Two ball bearings, 15 × 24 × 5, carry a turning camera. They sit in a bore with their top flush with the frame's face. This part stops their outer rings from lifting out.

What surrounds it, measured from the pan axis and up from the frame's face:

- M2.5 threads in the frame at x ±17.5.
- A turning shoulder, 17.5 mm across, rises through the middle.
- A gear wheel turns at height 3. Two screw heads under it sweep a ring between radius 20.1 and 24.9, down to height 1.6.
- Upward load: 30 N, when the 0.3 kg camera rebounds from a hard landing.
- Damp air is possible.
- 30 a year, and it must come off for bearing changes.

Height decides this part. The sweeping screw heads leave 1.6 mm above the frame, so I use 1 mm sheet and keep 0.6 mm clear. The fixing screws' heads are 1.4 mm high and end 0.6 mm under the gear wheel.

It is a flat ring with two ears, cut by laser in one go with no bends. The 21 mm hole overlaps the 24 mm outer ring by 1.5 mm all round and clears the turning shoulder by 1.75 mm. The ring is 29 mm across. The ears are 7 mm wide, with 2.9 mm holes at ±17.5, and 2 mm radii blend them into the ring.

With the 30 N spread round the ring, each half bends by 15 × 10.3 = 155 N mm across two 4 mm strips, or 116 MPa. Stainless 304 yields above 200 MPa and needs no coating in damp air.

The model, in OpenSCAD:

```openscad
// Bearing retainer.

$fn = 96;

PAN_BOSS_D = 30;
PAN_LIP_D = 22;
RETAINER_T = 1;
RETAINER_X = 17.5;
CLEAR_2_5 = 2.9;

eps = 0.01;

module outline() {
    offset(r = -2) offset(delta = 2) {
        circle(PAN_BOSS_D / 2 - 0.5);
        hull()
            for (x = [RETAINER_X, -RETAINER_X])
                translate([x, 0]) circle(d = 7);
    }
}

module retainer() {
    difference() {
        linear_extrude(RETAINER_T) outline();
        translate([0, 0, -eps])
            cylinder(r = PAN_LIP_D / 2 - 0.5, h = RETAINER_T + 2 * eps);
        for (x = [RETAINER_X, -RETAINER_X])
            translate([x, 0, -eps])
                cylinder(d = CLEAR_2_5, h = RETAINER_T + 2 * eps);
    }
}

retainer();
```
